Behind an aircraft's fuel tank a bulkhead has to tie the rear landing leg to the hull and stop the tank from moving aft. Measured from the top of the leg's 170 mm wide plate, on which it stands on both sides of an 80 mm wide window, the wing is 313 mm up, two tank pads 40 wide and 30 high press on it at ±112 mm and 124 mm up with about 150 N each, and a cable bundle passes at ±184 mm, 195 mm up, where the hull's inside is about 202 mm out. The tank's neck comes through on the centre line, from 205 to 280 mm up, and cables pass within 110 mm of that line, about 250 mm up; a dragging foot puts 3 kN into the bulkhead from the plate, and 60 are needed a year. On each side two longerons, 3 mm thick and about 15 mm wide, run along the skin through the bulkhead's rim, 53 and 253 mm up.

3 kN enters at the foot and has to spread into the skin, so the lower half stays mostly solid and the upper half can open up. I cut it by laser from 6 mm aircraft plywood, which glues well along its whole rim.

The opening for neck and cables is 300 × 143 mm with 40 mm corners, more than they need, to save weight, and a strip 21 mm high closes the frame under the wing. Three 60 mm holes lighten the lower part. They are set low enough to leave a 44 mm band under the opening, where the 30 mm pads bear fully. Between the holes stand two webs 60 mm wide: 3,000 N / (2 × 60 × 6 mm) is about 4 MPa. The foot bears on 45 mm each side of the plate's window, where 3,000 N / (2 × 45 × 6 mm) is about 5.6 MPa, still low for plywood.

The 26 mm cable holes leave only about 5 mm of wood beside the skin, which is thin but is backed by the bond.

The model, in FreeCAD:

```python
"""Leg bulkhead. Stands on the rear leg's backing plate, and stops the tank.

The part has X to the right, Y up and Z aft. Its origin is on the centre line of the front face, 245.5 mm above the top of the leg's plate.
The functions below use the aircraft's axes: X aft from the nose, Y to the right, Z up.
"""

import FreeCAD as App
import Part
from FreeCAD import Vector
from math import cos, pi, radians, sin, sqrt, tan

NOSE_UP, BOOM_HEIGHT = 1.75, 832
AIRCRAFT = App.Placement(Vector(0, 0, BOOM_HEIGHT), App.Rotation(Vector(0, 1, 0), NOSE_UP))
GROUND = AIRCRAFT.inverse()
SIDES = (-1, 1)
UPPER, LOWER = LEVELS = (1, -1)
BOND = 0.15
HULL = [
    (0, 12, -120, -113, -127, 2.0, 2.0, 0.15, 0.20),
    (37, 60, -121, -80, -163, 2.0, 2.0, 0.20, 0.30),
    (128, 118, -122, -8, -220, 2.0, 2.2, 0.20, 0.35),
    (280, 176, -120, 85, -271, 2.1, 2.6, 0.20, 0.35),
    (530, 226, -114, 198, -306, 2.2, 3.3, 0.20, 0.33),
    (790, 247, -106, 263, -314, 2.2, 4.0, 0.20, 0.30),
    (1050, 255, -98, 281, -310, 2.2, 4.5, 0.20, 0.28),
    (1260, 255, -92, 263, -304, 2.2, 4.8, 0.20, 0.27),
    (1470, 249, -85, 223, -297, 2.4, 5.0, 0.20, 0.25),
    (1640, 243, -80, 182, -292, 2.7, 5.0, 0.20, 0.23),
    (1790, 236, -75, 147, -287, 3.1, 5.0, 0.20, 0.20),
    (2100, 218, -66, 100, -278, 4.3, 5.0, 0.20, 0.14),
    (2370, 195, -56, 79, -263, 5.5, 5.0, 0.17, 0.05),
    (2600, 163, -43, 69, -235, 6.0, 5.2, 0.05, -0.10),
    (2850, 112, -30, 57, -210, 5.2, 4.6, 0.04, 0.0),
]
HULL_WALL = 2.2
HULL_DRAFT = 2.6
HULL_JOINT_X = 2374
HULL_END = HULL[-1][0]
WING_X = 1640
WING_UNDER = 68
SEAT_Z = WING_UNDER - 0.8
BOLT_XS = (170, 495)
LEG_XS = (1185, 2237)
LEG_PAD = (88, 170)
LEG_BLOCK_Z = 510
BACKING_T = 8
BEAM = (20, 30)
DOUBLER_T = 2
FRAME_PLY, MAIN_PLY, FIREWALL_T = 6, 9, 2
FRAME_XS = (440, 700, 1000, 1243, 1600)
MAIN_FRAME_XS = (WING_X + BOLT_XS[0] - BEAM[0] / 2 - DOUBLER_T - MAIN_PLY, WING_X + BOLT_XS[1] + BEAM[0] / 2 + DOUBLER_T)
FIREWALL_X = HULL_END - FIREWALL_T
BULKHEAD_FOOT = GROUND.multVec(Vector(LEG_XS[1], 0, LEG_BLOCK_Z + BACKING_T))
BULKHEAD_X = round(BULKHEAD_FOOT.x - FRAME_PLY / 2)
DUCT_Y = 184
DUCT_Z = -50
DUCT_D = 26
LONGERON_T = 3
LONGERON_RISE = 2.2
LONGERON_OFFSET = 15
CLEAT = (18, 30, 8)
LONGERON = [(FRAME_XS[1] - 4, 9), (FRAME_XS[3], 12), (MAIN_FRAME_XS[0], 22), (MAIN_FRAME_XS[1], 16), (HULL_JOINT_X, 13), (2740, 13)]  # X, width
TANK_Z = -121
CRANK_Z = -70
MOUNTS = {UPPER: (105, 85), LOWER: (130, -85)}


def blend(rows, knots, at):
    """The row at a place between the given ones, on a smooth curve through them."""
    k = min(max(sum(knot <= at for knot in knots) - 1, 0), len(rows) - 2)

    def slopes(i):
        a, b = max(i - 1, 0), min(i, len(rows) - 2)
        before, after = knots[a + 1] - knots[a], knots[b + 1] - knots[b]
        return [((q - p) * after / before + (s - r) * before / after) / (before + after) for p, q, r, s in zip(rows[a], rows[a + 1], rows[b], rows[b + 1])]

    step = knots[k + 1] - knots[k]
    t = (at - knots[k]) / step
    return [(1 + 2 * t) * (1 - t) ** 2 * a + t * (1 - t) ** 2 * step * p + t * t * (3 - 2 * t) * b + t * t * (t - 1) * step * q
            for a, b, p, q in zip(rows[k], rows[k + 1], slopes(k), slopes(k + 1))]


def curve(points):
    spline = Part.BSplineCurve()
    spline.interpolate(Points=[Vector(y, z, 0) for y, z in points], Parameters=[float(k) for k in range(len(points))])
    return spline.toShape()


def root_of(function, low, high):
    """Where a function that changes sign between low and high is zero."""
    rising = function(low) < 0
    for _ in range(30):
        middle = (low + high) / 2
        low, high = (middle, high) if (function(middle) < 0) == rising else (low, middle)
    return low


def mitre(a, b):
    return (a + b) * (1 / (1 + a.dot(b)))


def hull_row(x):
    return blend(HULL, [sqrt(row[0] + 3) for row in HULL], sqrt(x + 3))


def hull_surface(x, level, t):
    """The outer face at X: t runs from 0 on the chine to 1 on the centre line."""
    _, half, chine, top, keel, full_up, full_down, lean_up, lean_down = hull_row(x)
    high, full, lean = (top - chine, full_up, lean_up) if level == UPPER else (chine - keel, full_down, lean_down)
    c, s = cos(t * pi / 2), sin(t * pi / 2)
    r = (abs(c) ** full + abs(s) ** full) ** (-1 / full)
    crown = tan(radians(HULL_DRAFT)) * half * min(max(full - 3, 0), 1)
    return Vector(x, (half - lean * high * r * s) * r * c, chine + level * r * s * (high - crown * r * c))


def hull_normal(x, level, t):
    along = hull_surface(x + 0.05, level, t) - hull_surface(x - 0.05, level, t)
    around = hull_surface(x, level, t + 1e-4) - hull_surface(x, level, t - 1e-4)
    normal = around.cross(along)
    normal.normalize()
    return normal * level


def hull_point(x, level, t, depth):
    """The point in the plane X that lies a depth under the outer face."""
    source = x
    for _ in range(3):
        way = hull_normal(source, level, t)
        if t in (0, 1):
            way = mitre(way, Vector(way.x, -way.y, way.z) if t else hull_normal(source, -level, 0))
        point = hull_surface(source, level, t) - way * depth
        source = x + way.x * depth
    return Vector(x, 0 if t == 1 else point.y, point.z)


def hull_quarter(x, level, depth):
    count = 14
    return [hull_point(x, level, k / count, depth) for k in range(count + 1)]


def hull_face(x, depth, thick):
    """The section (Y, Z) that a plate from X to X + thick can have inside the hull."""
    runs = []
    for level in LEVELS:
        pairs = zip(hull_quarter(x, level, depth), hull_quarter(x + thick, level, depth))
        runs.append([(min(a.y, b.y), a.z if k == 0 else level * min(level * a.z, level * b.z)) for k, (a, b) in enumerate(pairs)])
    up, down = runs
    edges = [curve(up), curve([(-y, z) for y, z in up[::-1]]), curve([(-y, z) for y, z in down]), curve(down[::-1])]
    return Part.Face(Part.Wire(edges))


def longeron_at(level, x):
    """Its height, and the Y of its inner edge."""
    end_x = FIREWALL_X - CLEAT[0] / 2
    end_z = CRANK_Z + MOUNTS[level][1] + level * LONGERON_OFFSET
    z = end_z - (end_x - x) * tan(radians(LONGERON_RISE))
    depth = HULL_WALL + BOND
    outer = min(hull_point(x, level, root_of(lambda t: hull_point(x, level, t, depth).z - z - way * LONGERON_T / 2, 0.001, 0.999), depth).y for way in LEVELS)
    return z, outer - blend(LONGERON, [row[0] for row in LONGERON], x)[1]


def frame(x, thick):
    """A plate with the hull's section, notched for the longerons."""
    notches = []
    for level in LEVELS:
        z, inner = longeron_at(level, x + thick / 2)
        high = LONGERON_T + 2 * BOND + thick * tan(radians(LONGERON_RISE))
        notches += [Part.makeBox(60, high, thick, Vector(side * (inner + 29.3) - 30, z - high / 2, 0)) for side in SIDES]
    return hull_face(x, HULL_WALL + BOND, thick).extrude(Vector(0, 0, thick)).cut(notches)


bulkhead = frame(BULKHEAD_X, FRAME_PLY)

seat = Part.makeBox(600, 400, FRAME_PLY, Vector(-300, SEAT_Z, 0))
leg_width = LEG_PAD[1] + 2
leg = Part.makeBox(leg_width, 60, FRAME_PLY, Vector(-leg_width / 2, BULKHEAD_FOOT.z + BOND - 60, 0))

window = Part.makeBox(300, 143, FRAME_PLY, Vector(-150, TANK_Z + 24, 0))
window = window.makeFillet(40, [e for e in window.Edges if e.BoundBox.ZLength > FRAME_PLY / 2])

holes = [Part.makeCylinder(30, FRAME_PLY, Vector(y, TANK_Z - 50, 0)) for y in (-120, 0, 120)]
ducts = [Part.makeCylinder(DUCT_D / 2, FRAME_PLY, Vector(side * DUCT_Y, DUCT_Z, 0)) for side in SIDES]

result = bulkhead.cut([seat, leg, window] + holes + ducts)
Part.show(result)
```
